Background: a heavy machine-tool attachment is lined up by small keys, both between its own castings and on the machine's table. One kind of key should serve every place.

- The base has slots 18 mm wide and 6 mm deep, with an M6 thread, 14 mm deep, in the floor.
- The mating casting has a slot of the same width and depth. The machine table has an 18H7 T-slot.
- At the tightest place the slot's straight walls end 20 mm from the thread on one side, then close in a 9 mm radius.
- The castings must seat on their faces and never on the key.
- The key sets direction only. Bolts carry the cutting forces by friction.
- It must stay in the base when the parts are separated.
- Coolant reaches it.
- 360 a year.

Two facing slots give 12 mm of height, so the key is 11 mm high and leaves 1 mm free. The castings then close on their own faces. In the machine table it stands 5 mm proud.

Only the flanks do precise work. They are made to 18h7, 17.982 to 18.000 mm apart, for a close sliding fit in 18H7, and are milled in one set-up so that they are parallel. The program draws them 17.98 mm apart, 0.002 mm under that range, so the width is made to the tolerance and not to the model. C45 flat bar resists bruising when a heavy casting is lowered onto it.

The length is 40 mm, which uses all the straight wall at the tightest slot. The upright corners are rounded by 2 mm.

One M6 cap screw holds the key down. Its counterbore is 11 mm wide and 6.5 mm deep, so the 6 mm head lies below the top, and 4.5 mm of steel remains under it.

CAD program (CadQuery, mm):

```python
"""Locating key."""

import cadquery as cq

KEY_WIDTH, KEY_LENGTH, KEY_SEAT = 18, 40, 6  # made to 18h7, for the 18H7 T-slot of the machine table; drawn 0.02 narrower
CLEARANCE = {3: 3.4, 4: 4.5, 5: 5.5, 6: 6.6, 8: 9, 10: 11, 12: 13.5, 16: 17.5}
COUNTERBORE = {4: 8, 5: 10, 6: 11, 8: 14, 10: 18, 12: 22, 16: 26}

KEY_HEIGHT = 2 * KEY_SEAT - 1

result = (
    cq.Workplane("XY")
    .box(KEY_LENGTH, KEY_WIDTH - 0.02, KEY_HEIGHT, centered=(True, True, False))
    .edges("|Z")
    .fillet(2)
    .faces(">Z")
    .workplane(origin=(0, 0, KEY_HEIGHT))
    .cboreHole(CLEARANCE[6], COUNTERBORE[6], 6.5)
)
```
